The control panel of a home therapy pump needs its keys: seven round ones and a plus/minus rocker, 20,000 sets a year.

Datum: centre of the lid's underside, z up; millimetres.
- Lid 2.5 thick with its label. Round openings of 14.6 at x = -66, -45, -24 with y = 24 and -4, and at (46, 10). Upright slot 44.6 x 14.6 at (25, 8).
- Display windows 15.5 x 14 at (0, 21) and 9 x 14 at (0, -5) stay clear.
- Lid bosses, 6 across, at (-55.5, 10), (-14, 10), (40, 28) and (40, -10) carry a circuit board, its face at z = -8.5.
- Switches 5 high stand under each round key and at (25, 21.5) and (25, -5.5). They take 2.6 N.
- A brushing hand must press nothing.
- No fasteners of its own; nothing may rattle.

One silicone pressing makes all the keys, their springs and their supports. A 1.2 mm mat, 136 x 52 mm, lies under the lid. Its 5.4 mm holes stretch over the 6 mm bosses and locate it, and it is cut away 1 mm clear of each display window.

The keys are 14 mm wide, which leaves 0.3 mm all round. They rise 2.5 mm, flush with the panel, so a passing hand slides over them. Hollowing them to 1.5 mm walls saves rubber and lets them cure evenly.

Over each switch a 4 mm plunger reaches down to z = -3.3. The switches end at -3.5, so the 0.2 mm gap keeps them unloaded at rest.

Without support the mat would sag away from the lid. Fourteen 3.2 mm legs beside the keys stand on the board. They are 0.3 mm too long, so closing the board against the bosses presses the mat up and stops any rattle.

CAD program (CadQuery, mm):

```python
"""Keypad. Its mat lies under the lid, at z = 0, and is stretched over the board's bosses; its legs press it against the lid, and a plunger stands over each switch."""

import math
import cadquery as cq

WALL = 2.5
BOSS_DRAFT = 0.5
KEY_D = 14
KEY_PROUD = 0
KEY_WALL = 1.5
KEY_ROWS = (24, -4)
ROUND_KEYS = [(-66 + 21 * column, y) for y in KEY_ROWS for column in range(3)] + [(46, 10)]
ROCKER_AT, ROCKER_L, ROCKER_SPAN = (25, 8), 44, 27
SWITCHES = ROUND_KEYS + [(ROCKER_AT[0], ROCKER_AT[1] + side * ROCKER_SPAN / 2) for side in (1, -1)]
WINDOWS = [((0, 21), 15.5, 14), ((0, -5), 9, 14)]  # minutes and level
MAT_AT, MAT, MAT_T = (-11, 9), (136, 52), 1.2
SWITCH_H = 5
PLUNGER_D = 4
PLUNGER_GAP = 0.2
MAT_LEGS = [(x, y) for x in (-76.5, -55.5, -34.5, -13.5, 13.5) for y in KEY_ROWS] + [(35.5, 20.5), (35.5, -4.5), (48, 20.5), (48, -6)]
MAT_LEG_D, MAT_LEG_SQUEEZE = 3.2, 0.3
BOARD_GAP = 8.5
BOARD_HOLES = [(-55.5, 10), (-14, 10), (40, 28), (40, -10)]
MAT_HOLE = 5.4  # stretched over the board's bosses


def posts(places, base, top, diameter):
    """Drafted posts, hanging from base; diameter at the free end, which is top."""
    height = base - top
    base_radius = diameter / 2 + height * math.tan(math.radians(BOSS_DRAFT))
    one = cq.Solid.makeCone(base_radius, diameter / 2, height, cq.Vector(0, 0, base), cq.Vector(0, 0, -1))
    return cq.Workplane("XY").pushPoints(places).eachpoint(one)


def key_blocks(grow, bottom, height):
    """The keys as seen from above, larger by grow all round, extruded from bottom."""
    rocker = (
        cq.Workplane("XY", origin=(*ROCKER_AT, bottom))
        .slot2D(ROCKER_L + 2 * grow, KEY_D + 2 * grow, 90)
        .extrude(height)
    )
    return (
        cq.Workplane("XY", origin=(0, 0, bottom))
        .pushPoints(ROUND_KEYS)
        .circle(KEY_D / 2 + grow)
        .extrude(height)
        .union(rocker)
    )


def rounded_plate(middle, width, height, radius):
    """A plate as thick as the mat, with its top at z = 0."""
    return (
        cq.Workplane("XY", origin=(*middle, -MAT_T))
        .box(width, height, MAT_T, centered=(True, True, False))
        .edges("|Z")
        .fillet(radius)
    )


top = WALL + KEY_PROUD

part = rounded_plate(MAT_AT, *MAT, 4)
for middle, width, height in WINDOWS:
    part = part.cut(rounded_plate(middle, width + 2, height + 2, 1))
part = part.cut(cq.Workplane("XY").pushPoints(BOARD_HOLES).circle(MAT_HOLE / 2).extrude(-MAT_T))

part = part.union(key_blocks(0, 0, top)).faces(">Z").edges().fillet(0.8)
part = part.cut(key_blocks(-KEY_WALL, -MAT_T, MAT_T + top - KEY_WALL))

part = part.union(posts(SWITCHES, top - KEY_WALL, SWITCH_H + PLUNGER_GAP - BOARD_GAP, PLUNGER_D))
part = part.union(posts(MAT_LEGS, -MAT_T, -BOARD_GAP - MAT_LEG_SQUEEZE, MAT_LEG_D))

result = part
```
